Under a drone, a ball camera hangs on a milled arm that pans below a fixed round neck. This part fairs the arm's top end and keeps rain out of the neck. It carries no load.

Origin at the ball's centre; y to the rear, z up; the pan axis is x = y = 0.
- Neck: 50 mm outside, 47 mm inside, lower edge at z = 117. From z = 121 to 129 a band narrows its inside to 44 mm. It doesn't turn; this part does.
- Arm: a round nose, 30 mm across, upward from z = 100. From there a box runs back, x = -16 to 15, its top at z = 116 to y = 22, then falling to z = 97 at y = 104. Its underside is at z = 100 to y = 24, falls to z = 78 at y = 40 and then follows an 88 mm radius.
- A stop lug on the arm reaches 20.5 mm from the pan axis, above z = 116.
- Four screws inside the nose, on a 22 mm circle, are driven from below. A rubber plug for a 30 mm hole in a 2 mm panel is available, with a 37 mm flange.
- Behind y = 30, a hood of 85 mm radius swings below.
- Fitted after the arm is complete. 120 a year.

With no load to carry, this is a skin: 1.2 mm of PA12, sintered from powder because its hollow, blended shape would need a costly mould for 120 pieces, then painted.

The round part is 53 mm across, a little wider than the neck, and its top is at z = 116, 1 mm under the neck's edge. A lip 45 mm across stands 4 mm up from it, 3 mm of that inside the neck with 1 mm of air. Water running down the neck drips off outside the lip. The lip's inside still clears the stop lug by 0.8 mm.

The lip is in two pieces. The arm has to pass through its rear quarter as the sleeve is pushed up, so the slot cuts that away, 31.2 mm wide, and rain could blow in there through the 1 mm gap over the arm. An arc of the same lip, 1.2 mm thick, closes it. It is bonded on the arm's top once the sleeve is on and before the neck is fitted. It is 31 mm wide and 3.9 mm high, which leaves 0.1 mm for adhesive under it and at each end, and its top is level with the rest of the lip. It is a part of its own: the program draws it as `arc`, its result is the sleeve alone, and each is exported and sintered by itself, because across 0.1 mm of powder the two would fuse.

A tail narrows back to y = 64 and meets the arm's sides. Its underside follows an 88 mm radius, 3 mm above the hood.

A slot 31.2 mm wide, open above and below, and a 30.2 mm bore let the sleeve be pushed up over the finished arm and bonded with 0.1 mm of adhesive. The floor has a 30 mm hole in a 2 mm panel, so a driver reaches the four screws before the plug goes in.

The slot opens the floor only from y = 38, because the arm comes down to it at y = 40. An opening from y = 22 would leave a hole 18 mm long and 31 mm wide beside the plug, where spray could reach the open nose. The floor's edge at y = 38 lies under the arm's slope and clears it by 0.2 mm, which the adhesive fills, so the sleeve still goes on from below.

The part in CadQuery (millimetres):

```python
"""Hub sleeve. Pushed up over the pan arm and bonded. Its lip stands inside the neck against rain; at the rear, where the arm passes, the lip is a
second piece."""

import cadquery as cq

GROMMETS = {12: (8, 16, 2), 30: (24, 37, 2.2), 35: (28, 42, 2.2)}  # for 2 mm panels, by hole: bore, flange, its thickness
PLATE = 2
BALL_Z = 153
DAMPER_PLATE_Z = 316
NECK_D, NECK_LOW, NECK_WALL, NECK_TOP = 50, 117, 1.5, DAMPER_PLATE_Z - BALL_Z
HUB_D, HUB_LOW = 53, 88
NECK_ROOF, HUB_HOLE, RUN_GAP, SKIN, BOND = 3, 30, 1, 1.2, 0.1  # walls of the gimbal's arm and covers, and room for adhesive
GM_H = 20
PAN_FACE = NECK_TOP - NECK_ROOF - GM_H
CAN_END = 122
ELBOW = (104, 97, 9)
PAN_ARM_W = 30
NOSE_LOW = 100
ARM_COVER_T = 1
HUB_TAIL = 64
FLOOR_END = 38  # the arm comes down to the floor here


def cylinder(d, low, height):
    """An upright cylinder on the hub's axis."""
    return cq.Workplane("XY", origin=(0, 0, low)).circle(d / 2).extrude(height)


def both_sides(points):
    """An outline's right half, followed by its mirror image."""
    return [*points, *((-p[0], *p[1:]) for p in reversed(points))]


def turned(points):
    """A body of revolution through (radius, place along the axis)."""
    return cq.Workplane("XZ").polyline(points).close().revolve(360, (0, 0), (0, 1))


ARM_TOP = NECK_LOW - RUN_GAP
ARM_SLOT = (-PAN_ARM_W / 2 - ARM_COVER_T - BOND, PAN_ARM_W / 2 + BOND)  # the pan arm and its cover, across


def hub_body(inset):
    """Round under the neck, with a tail that blends into the pan arm's sides."""
    r, floor, (y, z, _) = HUB_D / 2 - inset, HUB_LOW - 1 + inset, ELBOW
    sides = both_sides([(r - 0.5, 4), (SKIN - ARM_SLOT[0] - inset, HUB_TAIL - inset)])
    return (
        cq.Workplane("YZ")
        .polyline([(0, 0), (y, 0), (y, z - inset), (22, ARM_TOP - inset), (0, ARM_TOP - inset)])
        .close()
        .extrude(HUB_D, both=True)
        .cut(cq.Workplane("YZ").circle(HUB_LOW + inset).extrude(HUB_D, both=True))
        .intersect(cq.Workplane("XY").polyline(sides).close().extrude(NECK_TOP))
        .union(turned([(0, floor), (r - 2, floor), (r, floor + 2), (r, ARM_TOP - inset - 1), (r - 1, ARM_TOP - inset), (0, ARM_TOP - inset)]))
    )


lip, floor, plug = NECK_D / 2 - NECK_WALL - RUN_GAP, HUB_LOW - 1, GROMMETS[HUB_HOLE][1] / 2 + 0.3
ring = [(lip - SKIN, ARM_TOP), (lip, ARM_TOP), (lip, ARM_TOP + 4), (lip - SKIN, ARM_TOP + 4)]
way = [(-BOND, NOSE_LOW - BOND), (FLOOR_END, NOSE_LOW - BOND), (FLOOR_END, 0), (CAN_END, 0), (CAN_END, PAN_FACE), (-BOND, PAN_FACE)]
arm = cq.Workplane("YZ", origin=(ARM_SLOT[0], 0, 0)).polyline(way).close().extrude(ARM_SLOT[1] - ARM_SLOT[0])

sleeve = (
    hub_body(0)
    .cut(hub_body(SKIN))
    .union(turned(ring))
    .union(cylinder(2 * plug + 4, floor, PLATE))
    .cut(cylinder(2 * plug, floor, -6))
    .cut(cylinder(HUB_HOLE, floor, PLATE))
    .cut(cylinder(PAN_ARM_W + 2 * BOND, NOSE_LOW, PAN_FACE - NOSE_LOW))
    .cut(arm)
)

result = sleeve
```
